A powder-metering screw needs its one bearing held between a trough and a gearmotor whose faces are 65 mm apart. The trough has a 62 mm bore, 7 mm deep, for a gasket squeezed to 2 mm, and four M6 threads on a 76 mm circle. The gearmotor has a 60 mm recess, 5 mm deep. In order from the gearmotor, the screw's shank carries a 6006 bearing (30 x 55 x 13), an 8 mm spacer and a 35 x 55 x 7 lip seal against argon at up to 1 bar. The screw thrusts toward the gearmotor. Everything near the powder must resist fluoride; eight a year.

One turned piece can line up trough, bearing and gearmotor, so it is made from stainless steel 304 with a centring diameter at each end. The front spigot is 61.95 mm and 5 mm long, which leaves the gasket its 2 mm. The rear nose is 59.96 mm and enters the gearmotor by 4 mm. Between them an 88 mm flange, 40 mm long, takes four 6.6 mm screw holes.

Bearing and seal both measure 55 mm outside, so they share one bore, 30 mm deep, with the spacer between them, and go in from the front. The seat is ground 0.015 mm under size to grip the bearing. Behind it the bore narrows to 48 mm, and that shoulder takes the screw's thrust. The nose also covers the turning shank as far as the gearmotor.

The model, in CadQuery:

```python
"""Bearing carrier. Its nose covers the screw's shank and centres the gearmotor on it"""

import cadquery as cq

CLEAR = {5: 5.5, 6: 6.6, 8: 9, 10: 11, 12: 13.5, 16: 17.5, 20: 22, 24: 26}  # ISO 273 clearance holes
GRIP = 0.015  # interference of a bearing's ring in its seat, ISO 286 k5 and N7
TROUGH_Y = 2610
AUGER_BEARING = (30, 55, 13)
CARRIER_D, CARRIER_L, CARRIER_SPIGOT, CARRIER_CIRCLE, CARRIER_SEAT = 88, 40, (62, 5), 76, 15
DOSER_DRIVE_Y = 2545
NOSE_D = 60
NOSE_PILOT = 4


def half_section(steps):
    """The sketch of a round piece about Z, through (diameter, z) points."""
    return cq.Workplane("XZ").polyline([(d / 2, z) for d, z in steps]).close()


CARRIER_TOP = CARRIER_L + CARRIER_SPIGOT[1]
NOSE_L = TROUGH_Y - CARRIER_L - DOSER_DRIVE_Y + NOSE_PILOT
CARRIER = [(NOSE_D - 1, -NOSE_L), (NOSE_D - 0.04, 0.5 - NOSE_L), (NOSE_D - 0.04, 0), (CARRIER_D - 2, 0), (CARRIER_D, 1), (CARRIER_D, CARRIER_L), (CARRIER_SPIGOT[0] - 0.05, CARRIER_L), (CARRIER_SPIGOT[0] - 0.05, CARRIER_TOP - 0.5), (CARRIER_SPIGOT[0] - 1, CARRIER_TOP)]
CARRIER_BORE = [(AUGER_BEARING[1] + 1, CARRIER_TOP), (AUGER_BEARING[1] - GRIP, CARRIER_TOP - 1), (AUGER_BEARING[1] - GRIP, CARRIER_SEAT), (48, CARRIER_SEAT), (48, -NOSE_L)]

carrier = (
    half_section(CARRIER + CARRIER_BORE)
    .revolve(360, (0, 0, 0), (0, 1, 0))
    .copyWorkplane(cq.Workplane("XY", origin=(0, 0, CARRIER_L)))
    .polarArray(CARRIER_CIRCLE / 2, 45, 360, 4)
    .hole(CLEAR[6])
)

result = carrier
```
